Every cable and the air line of a robot enter through this plate, which closes the connector box at the back of its base. From the centre of the box's 308 x 118 opening, counted to the right and up as seen from outside, the base has M6 threads at ±53 and ±159 across, ±77 up; a 12 mm foam strip surrounds the opening. Two sockets sit at -122 and -60 across, each needing a 35 x 112 cut-out and M4 threads on 32 x 130. Four M8 x 0.75 push buttons stand at 4 across, 30 apart from 45 down to -45, and an M20 air coupling at (-20, -30). A removable lid needs a 114 x 56 window at (88, -27), with M4 threads on 125 x 67. A circuit board of 110 x 52, with four holes for M3 screws on 100 x 42, is carried behind, centred at (88, 30). The base face is 380 wide. Plugs are pushed in by hand, IP54 applies, and we need 300 a year.

All the openings lie in one plane, so a flat laser-cut sheet does the job without a bend or a tool. It is S235, 4 mm thick: enough for M4 threads cut straight into the plate, so their screws need no nuts inside the box.

The outline is 370 x 178 with 6 mm corners, which covers the foam strip and leaves 12 mm from the upper and lower screw lines to the edge. Eight 6.6 mm holes take the M6 screws and spread the squeeze on the foam. The two socket cut-outs leave a 27 mm web between them. Button holes are 8.2 and the coupling's hole 20.4, for clearance.

The board hangs on four studs with M3 inside threads, welded to the rear on the board's 100 x 42, so its fixing adds no holes to seal. They are welded before powder coating, and the threads are masked.

The part in FreeCAD (millimetres):

```python
"""Connector plate, seen from outside: x to the right, y up, z = 0 on the rear face, toward the box. The board's studs, welded to that face, are not drawn."""

import FreeCAD as App
import Part
from FreeCAD import Vector

CLEAR = {3: 3.4, 4: 4.5, 5: 5.5, 6: 6.6, 8: 9, 10: 11, 12: 13.5, 16: 17.5}                   # ISO 273 medium
BOX_W = 380
BOX_WINDOW_Z = 100


def plus(a, b):
    return tuple(p + q for p, q in zip(a, b))


def grid_of(w, h, about=(0, 0)):
    return [plus(about, (i * w / 2, j * h / 2)) for i, j in ((-1, -1), (1, -1), (1, 1), (-1, 1))]


def oblong(w, h, r, thickness, about=(0, 0)):
    x, y = about
    box = Part.makeBox(w, h, thickness, Vector(x - w / 2, y - h / 2, 0))
    return box.makeFillet(r, [e for e in box.Edges if e.BoundBox.ZLength > thickness / 2])


BOX_SCREWS = [(y, BOX_WINDOW_Z + way * 77) for y in (-159, -53, 53, 159) for way in (-1, 1)]
SOCKETS, SOCKET_CUT, SOCKET_SCREWS = [(-122, 0), (-60, 0)], (35, 112), (32, 130)
BUTTONS, AIR_INLET, UNION_THREAD = [(4, 45 - 30 * k) for k in range(4)], (-20, -30), (20, 1.5)
BOARD_SIZE = (110, 52)
BOARD_AT = [(88, 30), (88, -27)]
LID_WINDOW = plus(BOARD_SIZE, (4, 4))
LID_RIM = 12
LID_SCREWS = grid_of(LID_WINDOW[0] + LID_RIM - 1, LID_WINDOW[1] + LID_RIM - 1)

# holes: (diameter, places); tapped: (size, places)
thickness = 4
outline = oblong(BOX_W - 10, 178, 6, thickness)
holes = [(CLEAR[6], [(y, z - BOX_WINDOW_Z) for y, z in BOX_SCREWS]), (8.2, BUTTONS), (UNION_THREAD[0] + 0.4, [AIR_INLET])]
windows = [*(oblong(*SOCKET_CUT, 2, thickness, at) for at in SOCKETS), oblong(*LID_WINDOW, 3, thickness, BOARD_AT[1])]
tapped = [(4, [*(p for at in SOCKETS for p in grid_of(*SOCKET_SCREWS, at)), *(plus(BOARD_AT[1], p) for p in LID_SCREWS)])]

piece = outline
for window in windows:
    piece = piece.cut(window)
for d, places in (*holes, *tapped):
    piece = piece.cut([Part.makeCylinder(d / 2, thickness, Vector(x, y, 0)) for x, y in places])

result = piece
Part.show(result)
```
